- A cover over a ring of 18 countersunk screws where two links of a robot arm are joined. It keeps dirt out of the heads and gives the joint a clean line.
- Seat: a cylinder of 149, 16 wide, with a 152 shoulder at one end. The next link closes the other end.
- Screw heads: centred 9 from the open end, in countersinks 11.6 across, just below the seat's surface.
- Beside the seat at two of the joints: a housing 160 across.
- Service: it must move aside off the screws by hand, without dismantling the arm, and go back.
- Splashes, cleaning, daylight.
- Three per arm, in three colours: 900 a year.

It has to stretch over a 160 housing and return, so it must be rubber. From a bore of 145 that is 10 %, easy by hand. EPDM stands water, cleaning and light, and can be coloured.

An endless ring has no joint to lift, so it is compression moulded, and one mould serves all three colours.

The section is a plain strip 1.8 thick and as wide as the seat, 16, which covers every screw head with about 1 to spare at the nearer edge. The bore is 145, 4 under the seat's diameter, and the outside 148.6. That is 2.8 % of stretch on the seat. The shoulder and the next link hold it sideways, and its grip keeps it from creeping round, but it stands about 0.3 proud of the 152 shoulder, so a fingertip finds its edge.

The grip has to be that large: a rubber bore of this size can come out 0.7 over, and at 30 K warmer the band grows 0.6 more than its aluminium seat. A bore only 0.6 under the seat could thus lie loose and let dirt in. Of the 4, these two take 1.3 at the worst, and 2.7 is left, or 1.8 % of stretch.

The model, in build123d:

```python
"""Large seam band."""

import math
from collections import namedtuple
from dataclasses import dataclass
from build123d import *

JOURNAL_PRESS = 0.015
RING_PILOT = 1.5  # the bearing ring's pilot in the housing
HUB_Z = 3.5  # where hub and output flange lie face to face
WEAR_RING, SEAM_PLAY = 0.8, 0.2
BAND, BAND_GRIP, BAND_T = 1.5, 2, 1.8  # depth of a seam band's seat; the band's bore is moulded this much tighter, at the radius; its thickness
BALL_WIDTH, STEADY_WIDTH = 7, 4  # 6805, 6807 and 6809 on the rotor shaft; 6702, 6705 and 6706 on the output tube
NOSE, NOSE_STEP = 3, 2  # the rotor shaft's nose for the seal carrier: length, step in diameter
GROOVE_PLAY = 0.1  # a groove on the rotor shaft is this much wider than its ring
SEAL_LEAD = 30
ENCODER_RING = 3
PLATE, SPACER, BOARD = 5, 3, 1.6  # encoder plate, gap under the board, board
RIM_PLAY = 1
EFFICIENCY = 0.75  # of a strain wave set at its rated load
Coupling = namedtuple("Coupling", "outer spigot bore depth band row screw length screws pin")
Gear = namedtuple("Gear", "size ratio outer width length pitch pcd screw long boss boss_t boss_pcd boss_screw boss_long cam pin")
Motor = namedtuple("Motor", "outer stack ends gap bore torque watts")
Board = namedtuple("Board", "outer hole pcd notch mouths plugs lanes bundle arch phase pegs pad")


@dataclass(frozen=True)
class Size:
    """One size of joint. z runs along its axis from the housing's front face to the cap; the side port looks along +x."""

    name: str
    barrel: float  # the housing's diameter
    wall: float
    length: float
    neck: float  # front face to the port's axis
    reach: float  # axis to the port's face
    blend: float  # radius between barrel and port
    cap: float  # housing to the cap's top
    cap_wall: float
    cap_edge: float
    window: float  # width of the cable window behind the port
    joint: Coupling  # spigot and radial screws, the same at output and port
    gear: Gear
    motor: Motor
    board: Board
    roller: tuple  # crossed roller bearing: bore, outside, width
    ring: tuple  # bearing ring: thickness, screw circle, screw, its length, count
    lip_seal: tuple  # output seal: bore, outside, width
    flange: tuple  # output flange: floor, screw circle, screw, its length, count
    hub: tuple  # flexspline's seat, rear face
    clamp: float  # thickness of the clamp ring
    tube: tuple  # output tube: outside, wall
    tube_seal: tuple  # stock seal on the output tube: outside, width
    steady: tuple  # bearing at the tube's rear end: name, bore, outside
    land: float  # thickness of the housing's land
    sleeve: tuple  # motor sleeve: outside, front wall
    ball: tuple  # rotor bearings: name, bore, outside
    seal: float  # outside of the rotor shaft's seal
    seat: tuple  # shaft ends: diameter; DIN 471 groove, circlip thickness, and collar beyond the groove
    carrier: tuple  # rear carrier: thickness, screw, its length, count
    scallop: float  # radius of its scallop for the harness
    brake: tuple  # outside, length, screw, its length, N m
    tracks: tuple  # diameters of the motor's and the output's encoder ring
    posts: tuple  # standoffs under the plate and over the board
    torque: tuple  # what the gear bears: mean, repeated peak
    speed: float

    rated = property(lambda s: min(s.torque[0], round(s.motor.torque * s.gear.ratio * EFFICIENCY)))
    journal = property(lambda s: s.ball[1] + JOURNAL_PRESS)
    gap = property(lambda s: s.ring[0] + WEAR_RING + SEAM_PLAY)  # housing to the next link
    inside = property(lambda s: s.barrel - 2 * s.wall)
    rim = property(lambda s: s.barrel - 2 * s.cap_wall - RIM_PLAY)
    roller_end = property(lambda s: RING_PILOT + s.roller[2])
    land_z = property(lambda s: s.hub[0] + s.gear.length)
    land_bore = property(lambda s: round(s.gear.pitch) + 4)
    sleeve_z = property(lambda s: s.land_z + s.land)
    wall_z = property(lambda s: s.sleeve_z + s.sleeve[1])
    ball_z = property(lambda s: s.wall_z - 1 - BALL_WIDTH)
    seal_z = property(lambda s: s.land_z + 1.5)
    stack_z = property(lambda s: s.wall_z + 1 + s.motor.ends)
    carrier_z = property(lambda s: s.stack_z + s.motor.stack + s.motor.ends + 1)
    carrier_pcd = property(lambda s: (s.sleeve[0] + s.motor.outer) / 2)
    brake_z = property(lambda s: s.carrier_z + s.carrier[0])
    brake_pcd = property(lambda s: s.brake[0] - 2 * s.brake[2] - 1)
    track_z = property(lambda s: s.brake_z + s.brake[1] + 0.5)
    shaft_end = property(lambda s: s.track_z + ENCODER_RING)
    outer_track_z = property(lambda s: s.shaft_end + 1.5)
    cam_z = property(lambda s: s.land_z - s.gear.cam)
    nose_z = property(lambda s: s.cam_z - s.seat[2] - GROOVE_PLAY - s.seat[3])
    nose = property(lambda s: s.seat[0] - NOSE_STEP)
    shaft_start = property(lambda s: s.nose_z - NOSE)
    tube_seal_z = property(lambda s: s.shaft_start - s.tube_seal[1])
    cone_end = property(lambda s: s.outer_track_z + (s.tube[0] - s.steady[1]) / 2 / math.tan(math.radians(SEAL_LEAD)))
    shaft_bore = property(lambda s: s.tube[0] + 1)
    tube_bore = property(lambda s: s.tube[0] - 2 * s.tube[1])
    tube_z = property(lambda s: HUB_Z + 1.5)
    tube_end = property(lambda s: s.plate_z + PLATE)
    steady_z = property(lambda s: s.plate_z + (PLATE - STEADY_WIDTH) / 2)
    plate_z = property(lambda s: s.brake_z + s.posts[0])
    board_z = property(lambda s: s.plate_z + PLATE + SPACER)
    post_top = property(lambda s: s.board_z + BOARD + s.posts[1])
    lead_way = property(lambda s: s.brake[0] / 2 + 3)  # radius at which the motor's leads pass the carrier
    scallop_x = property(lambda s: s.motor.outer / 2 + 1 + s.scallop)


HEAVY_LANES, HEAVY_BUNDLE = (-7, -2.3, 2.2, 7), ((-3.5, -2), (-1.2, 2), (1.2, -2), (3.5, 2))
LARGE_BOARD = Board(118, 32, 106, 26, (40, 28), (13, 13), HEAVY_LANES, HEAVY_BUNDLE, 15, 3, ((-34.2, -5.7), (-34.2, 5.7)), (43, 48, 22))
LARGE = Size(  # J1 and J2
    "Large", barrel=160, wall=5, length=190, neck=108, reach=100, blend=8, cap=24, cap_wall=2.5, cap_edge=12, window=40,
    joint=Coupling(152, 136, 112, 15, 16, 9, 5, 16, 18, 5), gear=Gear(40, 120, 135, 17, 46, 101.6, 120, 6, 40, 68, 6, 52, 8, 20, 15, (8, 18)),
    motor=Motor(115, 36, 6.5, 87, 72, 6, 1500), board=LARGE_BOARD, roller=(100, 140, 16), ring=(7, 149, 4, 16, 16),
    lip_seal=(112, 128, 5), flange=(12, 86, 6, 25, 12), hub=(17, 21), clamp=3, tube=(32, 2), tube_seal=(42, 4), steady=("6706", 30, 37), land=10, sleeve=(134, 14),
    ball=("6809", 45, 58), seal=62, seat=(40, 37.5, 1.75, 3.8), carrier=(12, 4, 20, 6), scallop=18, brake=(96, 20, 4, 30, 7), tracks=(74, 50),
    posts=(32, 15), torque=(585, 800), speed=120)


def broken(corners):
    """The points of a turned outline (diameter, z[, chamfer]) as (radius, z), with its chamfers."""
    points, out = [Vector(c[0] / 2, c[1]) for c in corners], []
    for k, (corner, p) in enumerate(zip(corners, points)):
        sides = (points[k - 1], points[(k + 1) % len(points)])
        out += [p + (q - p).normalized() * corner[2] for q in sides] if len(corner) > 2 else [p]
    return [(p.X, p.Y) for p in out]


def section(corners):
    """The half section of a round piece, to revolve about z."""
    return Plane.XZ * Face(Wire.make_polygon(broken(corners)))


def ring_outline(bore, outer, z0, z1, edge=0):
    return [(d, z, edge) if edge and d else (d, z) for d, z in ((bore, z0), (outer, z0), (outer, z1), (bore, z1))]


c = LARGE.joint
bore = c.outer - 2 * (BAND + BAND_GRIP)  # as moulded; the seat stretches it by 2.8 %

with BuildPart() as band:
    revolve(section(ring_outline(bore, bore + 2 * BAND_T, -c.band, 0)), axis=Axis.Z)

result = band.part
```
